This is the torso-side half of a toy robot's right arm, with the shoulder joint on it. The arm is posed by hand and ends in a closed fist with its thumb on this side.

Datum: the point where the shoulder axis crosses the seam between the arm's halves. Inward means toward the torso; mm.

- The torso's flank is 5.0 inward. Its bore has a lead-in, 10.8 wide there and 10 from 5.4 inward on, and narrows between 7.9 and 11.4 inward to 8.
- A split rib at 14.0 to 15.5 inward has an eye of 9.6. An O-ring of 7 × 1.5 must be squeezed in it, to brake the arm. The torso closes round the joint from front and rear.
- The outer half has two holes, 12 and 26 ahead and 8.4 and 7 below the axis. They are 4 deep, and taper from 2.10 at the seam to 1.97.
- An upright accessory stem of 4.5, with up to 25 g, stands in the seam 45.4 ahead.

The fingertips, 54 ahead, are pulled sideways with 20 N. 200,000 a year.

The pull bends the joint with 20 × 54 = 1,080 N mm, so the shoulder peg is moulded in one with this half and no glued seam crosses it. The material is ABS, which takes solvent cement well at the seam.

The peg is 7.8 mm thick and swells to 9.8 at its root, with a 0.5 fillet. With its bore of about 4 mm, the root sees 1,080 / 89 = 12 MPa; at 7.8 throughout it would be about 25. The bore keeps the wall of the peg's shaft at 1.6 to 2.8 mm, near the 1.8 of the arm, which limits sink marks.

A groove of 7.2 stretches the O-ring slightly and squeezes it by 0.3 in the eye. Beyond it an 11.4 flange, too large for the eye, keeps the arm in.

The half draws sideways. Groove and flange are undercut to that draw and need split slides. Two 2 mm pins locate the outer half, and a half bore of 4.6 takes the stem.

The model, in FreeCAD:

```python
"""Right arm inner."""

import math
import FreeCAD as App
import Part
from FreeCAD import Vector

WALL = 1.8
DRAFT = 0.6  # degrees, on ribs, bosses and bores
PAST = 1  # how far a body is drawn past its parting before it is trimmed
BOSS_D = 4.6
RING_CORD = 1.5
RING_STRETCH = 0.2
SHOULDER_RING = 7
SHOULDER_FACE = 36.6
PEG_D = 8
PEG_PLAY = 0.2
PEG_FLANGE_D = 11.4
PEG_BORE_D = 4
SHOULDER_RIB_X = 26.1
PEG_ROOT_D, PEG_TAPER, PEG_FILLET = 10, (30.5, 34), 0.5  # the peg swells toward its root, where a pull on the fist bends it most
ARM_X = 41.6
BALL_R, BALL_OUT, STUB_D = 7.5, 9.8, 11.2
UPPER_ARM = ((-0.3, -3, 4.4), (-5.8, -9.2, 4.6))  # y, z and radius at its two ends
FOREARM_ROWS = [  # y, underside, top, inner side, outer side
    (-1.5, -12, -5.6, 2.6, 3.8), (-7, -14.8, -2.8, 4.6, 7.4), (-13, -15.9, -0.8, 5.8, 9.6), (-19.5, -15.9, 0.6, 6.5, 10), (-26, -15, 0.8, 6.7, 8.8), (-32, -13.8, 0.2, 6.3, 7)]
WRIST_D, WRIST_Z = 10, -6.5
PALM = [(-35, -13.6, 5), (-50.4, -14.2, 3.5), (-50.4, 2, 3.5), (-35, 1.2, 5)]
PALM_IN = 5.6
FINGERS = [(-7, -44.4, 2.4), (-6.8, -53.8, 2.6), (-0.8, -54.3, 20), (5.4, -53.5, 3.4), (6.5, -44.6, 2.4)]  # x and y
FINGER_TOP, FINGER_PITCH, FINGER_T = -0.7, 3.75, 4.3
THUMB = [(-38.4, -0.2, 1.8), (-50.8, 0, 2.2), (-50.8, -8.6, 2), (-46, -8.6, 2), (-45.4, -4.6, 1), (-38.4, -4.2, 1.8)]
THUMB_IN = 9
FIST_BORE_Y, FIST_BORE_D, FIST_RING_D, FIST_RING_TOP = -45.4, 4.6, 7.6, 2.7
ARM_PEGS, ARM_PEG_D = [(-12, -8.4), (-26, -7)], 2


def spot(axis, u, v, w):
    return Vector(*{"X": (w, u, v), "Y": (u, w, v), "Z": (u, v, w)}[axis])


def frame(origin, x_dir, z_dir):
    return App.Placement(origin, App.Rotation(x_dir, z_dir.cross(x_dir), z_dir))


def slope(degrees):
    return math.tan(math.radians(degrees))


def oblong(u0, u1, v0, v1, radius=0):
    return [(u0, v0, radius), (u1, v0, radius), (u1, v1, radius), (u0, v1, radius)]


def shifted(points, by):
    """The line that runs beside the points, that far to their right."""
    flat = [Vector(p[0], p[1], 0) for p in points]
    ways = [(b - a).normalize() for a, b in zip(flat, flat[1:] + flat[:1])]
    out = []
    for k, (p, after) in enumerate(zip(points, ways)):
        before = ways[k - 1]
        step = (before + after).cross(Vector(0, 0, 1)) * (by / (1 + before.dot(after)))
        radius = p[2]
        out.append((p[0] + step.x, p[1] + step.y, radius and max(radius + math.copysign(1, before.cross(after).z) * by, 0.15)))
    return out


def grown(points, by):
    area = sum(a[0] * b[1] - b[0] * a[1] for a, b in zip(points, points[1:] + points[:1]))
    return shifted(points, by if area > 0 else -by)


def contour(axis, points, w):
    """A closed wire: lines with rounded corners."""
    at = [spot(axis, p[0], p[1], w) for p in points]
    corners = []
    for k, (p, here) in enumerate(zip(points, at)):
        back, on = (at[k - 1] - here).normalize(), (at[(k + 1) % len(at)] - here).normalize()
        radius, half = p[2] if len(p) > 2 else 0, math.acos(max(back.dot(on), -1)) / 2
        middle = here + (back + on).normalize() * (radius / math.sin(half) - radius) if radius else here
        corners.append((here + back * (radius / math.tan(half)), middle, here + on * (radius / math.tan(half)), radius))
    edges = []
    for (start, middle, end, radius), following in zip(corners, corners[1:] + corners[:1]):
        if radius:
            edges.append(Part.Arc(start, middle, end).toShape())
        edges.append(Part.LineSegment(end, following[0]).toShape())
    return Part.Wire(edges)


def prism(axis, points, start, end, draft=0, grow=0):
    """The outline, grown, drawn from start to end along the axis; it narrows on the way by the draft."""
    first = contour(axis, grown(points, grow), start)
    if not draft:
        return Part.Face(first).extrude(spot(axis, 0, 0, end - start))
    last = contour(axis, grown(points, grow - abs(end - start) * slope(draft)), end)
    return Part.makeLoft([first, last], True, True)


def peg(axis, at, d, start, end, draft=0):
    """A round of diameter d at start, which narrows toward end by the draft."""
    length = abs(end - start)
    if draft:
        body = Part.makeCone(d / 2, d / 2 - length * slope(draft), length)
    else:
        body = Part.makeCylinder(d / 2, length)
    body.Placement = frame(spot(axis, at[0], at[1], start), spot(axis, 0.6, 0.8, 0), spot(axis, 0, 0, end - start))
    return body


def lathe(axis, at, profile):
    """A round body from corners (radius, place along the axis, corner radius)."""
    centre, along, out = spot(axis, at[0], at[1], 0), spot(axis, 0, 0, 1), spot(axis, 0.6, 0.8, 0)
    face = Part.Face(contour("Z", profile, 0))
    face.Placement = frame(centre, out, out.cross(along))
    return face.revolve(centre, along, 360)


def bulge(turn, fullness):
    """A point of the unit superellipse: fullness 2 is round, 5 nearly square."""
    c, s = math.cos(turn), math.sin(turn)
    r = (abs(c) ** fullness + abs(s) ** fullness) ** (-1 / fullness)
    return c * r, s * r


def ring_of(points):
    curve = Part.BSplineCurve()
    curve.interpolate(Points=points, PeriodicFlag=True, Parameters=[float(k) for k in range(len(points) + 1)])
    return Part.Wire([curve.toShape()])


def inset_rows(rows, wall, signs):
    """The rows of the room inside a lofted body: each size moves in by the wall, more where the body slopes."""
    out = []
    for k, row in enumerate(rows):
        a, b = rows[max(k - 1, 0)], rows[min(k + 1, len(rows) - 1)]
        out.append((row[0], *[row[i] - sign * wall * math.hypot(1, (b[i] - a[i]) / (b[0] - a[0])) for i, sign in enumerate(signs, 1)]))
    return out


def forearm(inset=0):
    rings = []
    units = [bulge(j * math.pi / 10, 2.15) for j in range(20)]
    for y, low, high, inner, out in inset_rows(FOREARM_ROWS, inset, (-1, 1, 1, 1)):
        rings.append(ring_of([Vector(u * (out if u > 0 else inner), y, (high + low) / 2 + v * (high - low) / 2) for u, v in units]))
    return Part.makeLoft(rings, True, False, False, 8)


def upper_arm(inset=0):
    (y0, z0, r0), (y1, z1, r1) = UPPER_ARM
    way = Vector(0, y1 - y0, z1 - z0)
    body = Part.makeCone(r0 - inset, r1 - inset, way.Length)
    body.Placement = frame(Vector(0, y0, z0), Vector(1, 0, 0), way)
    return body


def shoulder_ball(inset=0):
    """Ball, stub, and the flanged peg that turns in the torso."""
    face, rib_x, r = SHOULDER_FACE + 0.15 - ARM_X, SHOULDER_RIB_X - 0.15 - ARM_X, BALL_R - inset
    stem, root, groove = (PEG_D - PEG_PLAY) / 2, (PEG_ROOT_D - PEG_PLAY) / 2, (SHOULDER_RING + RING_STRETCH) / 2
    ball = [(0, BALL_OUT - inset), (r - 0.25, BALL_OUT - inset, r - 0.7), (r, -0.6, 0.6 if inset else 4)]
    if inset:
        return lathe("X", (0, 0), [*ball, (PEG_BORE_D / 2 + 0.15 + WALL - inset, -2.6 - (WALL - inset)), (PEG_BORE_D / 2 + WALL - inset, rib_x - 2), (0, rib_x - 2)])
    return lathe("X", (0, 0), [*ball, (STUB_D / 2 + 0.5, -3.2), (STUB_D / 2 + 0.1, -3.4), (STUB_D / 2, face), (root, face, PEG_FILLET), (root, PEG_TAPER[1] - ARM_X), (stem, PEG_TAPER[0] - ARM_X),
                               (stem, rib_x + RING_CORD + 0.7), (groove, rib_x + RING_CORD + 0.4), (groove, rib_x), (PEG_FLANGE_D / 2, rib_x), (PEG_FLANGE_D / 2, rib_x - 1.4, 0.4), (0, rib_x - 1.4)])


def arm_rooms():
    """The hollows of the inner half of the left arm."""
    pockets = [prism("X", oblong(*y, -11.6, -0.8, 0.8), PAST, WALL - PALM_IN, 2) for y in ((PALM[1][0] - 0.5, FIST_BORE_Y - 3.4), (FIST_BORE_Y + 3.7, PALM[0][0] - 2))]
    hollow = forearm(WALL).common(prism("X", oblong(FOREARM_ROWS[-1][0] + WALL, FOREARM_ROWS[1][0] + 1, -30, 10), 12, -12, 1, 0.2))
    return [shoulder_ball(WALL), upper_arm(WALL + 0.3), hollow, peg("Y", (0, WRIST_Z), WRIST_D - 2 * WALL - 0.6, PALM[0][0] - 3.4, FOREARM_ROWS[-1][0] + 3.5), *pockets]


def round_end(body, x, radius):
    """The body with the edges of its end face at x rounded."""
    return body.makeFillet(radius, [e for e in body.Edges if abs(e.CenterOfMass.x - x) < 0.01])


def arm_half():
    """The inner half of the left arm."""
    fingers = []
    for k in range(4):
        middle = FINGER_TOP - k * FINGER_PITCH
        finger = prism("Z", FINGERS, middle - FINGER_T / 2, middle + FINGER_T / 2)
        fingers.append(finger.makeFillet(FINGER_T / 2 - 0.1, [e for e in finger.Edges if e.BoundBox.ZLength < 1]))
    fist = fingers[0].multiFuse(fingers[1:])
    palm = round_end(prism("X", PALM, PAST, -PALM_IN, 3, 0.3), -PALM_IN, 3)
    thumb = round_end(prism("X", THUMB, -3, -THUMB_IN, 2), -THUMB_IN, 1.4)

    arm = shoulder_ball()
    for part in (upper_arm(), forearm(), peg("Y", (0, WRIST_Z), WRIST_D, PALM[0][0] - 2.4, FOREARM_ROWS[-1][0] + 1.5), palm, fist, peg("Z", (0, FIST_BORE_Y), FIST_RING_D, 0, FIST_RING_TOP, 10), thumb):
        arm = arm.fuse(part)

    bosses = [peg("X", at, BOSS_D - 0.4, 2, -12, -DRAFT) for at in ARM_PEGS]
    for room in arm_rooms():
        arm = arm.cut(room.cut(bosses))

    # all that lies past the parting
    arm = arm.cut(Part.makeBox(150, 300, 300, Vector(0, -150, -150)))
    arm = arm.cut(peg("Z", (0, FIST_BORE_Y), FIST_BORE_D, -20, 5))
    for at in ARM_PEGS:
        arm = arm.fuse(lathe("X", at, [(0, -1), (ARM_PEG_D / 2, -1), (ARM_PEG_D / 2, 2.2), (ARM_PEG_D / 2 - 0.3, 2.5), (0, 2.5)]))
    return arm.removeSplitter()


part = arm_half()

result = part.mirror(Vector(0, 0, 0), Vector(1, 0, 0))
Part.show(result)
```
